- A toy's nose, which also keeps its spectacles on and ties two shell rings together. It is pulled off at each change of cells, so it must go on and off by hand many times.
- Datum: front face of the spectacles, and the peg's axis.
- Peg: 4.0 across and 4.2 long, made of two halves, one on each ring. A level slot 1.1 high separates them, and each half can spring slightly toward the other.
- Spectacles: a 4.5 mm square hole round the peg, open downward through a 3.4 slot, which this part must cover. The lenses leave 12 mm between them.
- 50,000 a year.

To trap the spectacles, the nose must overlap a square hole that is 6.4 across its corners. Its back is about 8 across, and it swells to 8.6 before rounding off at 6 long, which still passes between the lenses.

The bore is 3.92, so it grips the 4.0 peg by 0.08. The two halves spring inward to meet it, which keeps the force within a child's reach and spares the fit over many changes. With a lead-in at the mouth and 4.4 of depth, the back seats on the spectacles before the peg bottoms.

A web 1.0 thick crosses the bore and enters the slot between the halves. It keeps the nose from turning, and limits how far the halves can close. Since the bore surrounds both halves, the upper ring can't be lifted while the nose is on. The part is ABS, and its mould parts at the widest section.

CAD program (build123d, mm):

```python
"""Nose. z runs forward from the spectacles."""

import math
from build123d import *

DRAFT = 0.7  # degrees
PLAY = 0.2  # running clearance
GRIP = 0.08  # interference of pressed pegs
NOSE_PEG_D, NOSE_PEG_L, NOSE_ROOT, NOSE_WIDEST = 4, 4.2, 4.4, 1.5
NOSE_FLAT = 0.55


def post(at, diameter, zs, draft=DRAFT, mode=Mode.ADD):
    """A round boss or hole that has its full size at the first height."""
    height = abs(zs[1] - zs[0])
    plane = Plane((*at, zs[0]), x_dir=(1, 0, 0), z_dir=(0, 0, zs[1] - zs[0]))
    tip = diameter / 2 - height * math.tan(math.radians(draft))
    add(Solid.make_cone(diameter / 2, tip, height, plane) if draft else Solid.make_cylinder(diameter / 2, height, plane), mode=mode)


def bore(at, diameter, zs, lead=0.25):
    """A straight hole with a lead-in at its mouth."""
    post(at, diameter, zs, 0, Mode.SUBTRACT)
    post(at, diameter + 2 * lead, (zs[0], zs[0] + math.copysign(lead, zs[1] - zs[0])), 45, Mode.SUBTRACT)


def prism(axis, span, points, mode=Mode.ADD):
    """A side profile, given as (y, z) or (x, z), drawn along the x or the y axis."""
    corners = [(span[0], u, z) if axis == "x" else (u, span[0], z) for u, z in points]
    length = span[1] - span[0]
    add(Solid.extrude(Face(Wire.make_polygon(corners)), (length, 0, 0) if axis == "x" else (0, length, 0)), mode=mode)


def about(middle, width):
    """The two ends of a centred span."""
    return middle - width / 2, middle + width / 2


def closed_curve(points):
    """A smooth outline through points, as a sketch."""
    with BuildSketch() as outline:
        with BuildLine():
            Spline(points, periodic=True)
        make_face()
    return outline.sketch


def rounded_square(half_width, half_depth, fullness, count):
    """Points round an outline between an ellipse and a rectangle."""
    angles = [2 * math.pi * k / count for k in range(count)]
    radii = [(abs(math.cos(a) / half_width) ** fullness + abs(math.sin(a) / half_depth) ** fullness) ** (-1 / fullness) for a in angles]
    return [(r * math.cos(a), r * math.sin(a)) for r, a in zip(radii, angles)]


with BuildPart() as nose:
    for z, share in ((0, 0.94), (NOSE_WIDEST, 1), (3, 0.96), (4.4, 0.8), (5.4, 0.55), (6, 0.2)):
        with BuildSketch(Plane.XY.offset(z)):
            add(closed_curve(rounded_square(4.25 * share, 4.3 * share, 2.3, 16)))
    loft()
    bore((0, 0), NOSE_PEG_D - GRIP, (0, NOSE_PEG_L + PLAY))
    web = NOSE_FLAT - 0.05
    prism("x", about(0, NOSE_ROOT), [(-web, NOSE_PEG_L + PLAY), (-web, 0.6), (0.25 - web, 0.3), (web - 0.25, 0.3), (web, 0.6), (web, NOSE_PEG_L + PLAY)])

result = nose.part
```
